Two lugs on the front wall of a tracked mower hold the foot of the hydraulic top link that tips its cutting head. The link's 19 mm pin lies 170 mm ahead of the wall's front face and 400 mm above the ground, and the lugs' inner faces are 74 mm apart. The link pushes or pulls with up to 12 kN, shared by both, at any angle from 12 degrees downward to 50 degrees upward, and up to 8 degrees to either side as the head rolls. Each lug also supports the inner end of a lift cylinder's anchor pin, a 24 mm spigot 47 mm ahead of the wall and 450 mm high, with about 6 kN downward and forward. The link pin's keeper chain needs a hole near by. Stones and wet grass strike the area, and 120 lugs are needed a year.

Both pins load the lug mainly in its own plane, so a flat plate does the job: 8 mm S355, laser-cut and welded to the wall on edge.

The root runs from 320 to 524 mm above the ground, which puts both pins beside 204 mm of weld. With the link at its steepest, 4.6 kN acts upward 170 mm from the wall. That is 780 Nm on a modulus of 8 x 204² / 6 = 55,500 mm³, or 14 MPa; with the anchor pin's load it stays below 30 MPa. As the head rolls, the link also pulls up to 1.65 kN sideways; shared by both lugs, that adds about 64 MPa.

The link's hole is 19.3 mm and the spigot's 24.3 mm, so coated pins still enter. In front of the link pin 16 mm of steel remain. Sheared on two planes by 6 kN, it sees 23 MPa.

Ahead of the wall the plate runs down as a 50 mm wide leg to 165 mm. It has four 13 mm holes, the top one for the keeper chain. A second 19.3 mm hole lies 82 mm above the first.

The part in OpenSCAD (millimetres):

```openscad
// Top link lug. y points to the rear and z up; the wall's front face is y = 126, the ground z = 0.

$fn = 96;

LASER_PLAY = 0.3;  // a pin or tube in a laser-cut hole
FRONT_Y = 126;
ANCHOR = [79, 450];
LIFT_T = 8;
LINK_FOOT = [-44, 400];
LINK_PIN_D = 19;
LUG_HOLES = [for (k = [0:3]) [-45, 345 - 52 * k]];
ANCHOR_SPIGOT = 24;

function xy(p) = [p[0], p[1]];
function unit(v) = v / norm(v);

// The arc of radius r at corner p, between its neighbours a and b.
function corner_arc(a, p, b, r) =
    let (
        u = unit(a - p),
        v = unit(b - p),
        half = acos(u * v) / 2,
        centre = p + unit(u + v) * r / sin(half),
        from = p + u * r / tan(half) - centre,
        start = atan2(from[1], from[0]),
        sweep = -sign(cross(u, v)) * (180 - 2 * half),
        steps = ceil($fn * abs(sweep) / 360)
    )
    [for (i = [0:steps])
        let (t = start + sweep * i / steps)
        centre + r * [cos(t), sin(t)]];

// Stands a (y, z) profile up and extrudes it along x.
module side_view(t) {
    rotate([90, 0, 90])
        linear_extrude(height = t)
            children();
}

// A polygon; a third number rounds that corner.
module outline(points) {
    n = len(points);
    polygon([
        for (i = [0:n - 1])
            let (p = points[i])
            each len(p) > 2
                ? corner_arc(xy(points[(i + n - 1) % n]), xy(p), xy(points[(i + 1) % n]), p[2])
                : [p]
    ]);
}

// Round holes of one diameter.
module holes(d, points) {
    for (p = points)
        translate(p)
            circle(d = d);
}

side_view(LIFT_T)
    difference() {
        outline([
            [FRONT_Y, 320],
            [FRONT_Y, 524],
            [-70, 524, 40],
            [-70, 165, 22],
            [-20, 165, 22],
            [-20, 320, 30]
        ]);
        holes(LINK_PIN_D + LASER_PLAY, [LINK_FOOT, [LINK_FOOT[0] - 3, 482]]);
        holes(13, LUG_HOLES);
        holes(ANCHOR_SPIGOT + LASER_PLAY, [ANCHOR]);
    }
```
